Two coils of different phases share each slot of a 200 V motor, with a lane 4 mm wide left between them by the winding needle. Insulation is needed in that lane, added after winding. Measured from the motor's axis, the lane runs from a wedge at 52.45 mm out to the lined slot floor at 72.85 mm. The core is 65 mm long and the coil heads stand 11 mm beyond it at each end; a circuit board lies 12 mm beyond one end. The part slides in lengthwise past enamelled wire, and varnish fixes it later. Yearly quantity: 120,000.

The lane is far wider than the insulation needs, so a single flat strip would lie loose and could lean over. I fold 0.35 mm aramid-faced PET film into a channel 4 mm wide. Its two legs lie against the two coils, hold each other upright and put two layers of film between the phases.

The channel's back rests on the wedge and its legs reach out 20.4 mm to the slot floor, so wires cannot touch past either edge. The folds have a 0.8 mm outside radius. The legs give as the part slides in and spring back against the copper.

Its length is 87 mm, level with the coil heads, which keeps the phases apart there too and stays 1 mm clear of the board. The blank is a plain rectangle from a steel-rule die, folded hot.

The part in CadQuery (millimetres):

```python
"""Phase separator."""

import cadquery as cq

SHOE_BACK = 51.6
SLOT_FLOOR = 73.2
SLOT_MOUTH = 4                                     # this lane for the 3 mm winding needle stays open between the coils, down to the floor
LINER = 0.35
WEDGE = (71, 11.6, 0.5)
SEPARATOR_LONG, SEPARATOR_CORNER = 87, 0.8         # its ends are level with the coil heads


def both_sides(points):
    """An outline from the half of it on one side of the x axis."""
    return [*points, *[(x, -y, *more) for x, y, *more in reversed(points)]]


def separator_path(inset):
    """The line of a phase separator: a channel that fills the needle's lane, from the wedge to the floor."""
    side = SLOT_MOUTH / 2 - inset
    return both_sides([(SLOT_FLOOR - LINER, -side), (SHOE_BACK + LINER + WEDGE[2] + inset, -side)])


path = separator_path
corner = SEPARATOR_CORNER
long = SEPARATOR_LONG

inside = (
    cq.Workplane("XY")
    .polyline(path(LINER)).close()
    .extrude(long / 2, both=True)
    .edges("|Z and <X").fillet(corner - LINER)
)

film = (
    cq.Workplane("XY")
    .polyline(path(0)).close()
    .extrude(long / 2, both=True)
    .edges("|Z and <X").fillet(corner)
    .cut(inside)
)

result = film
```
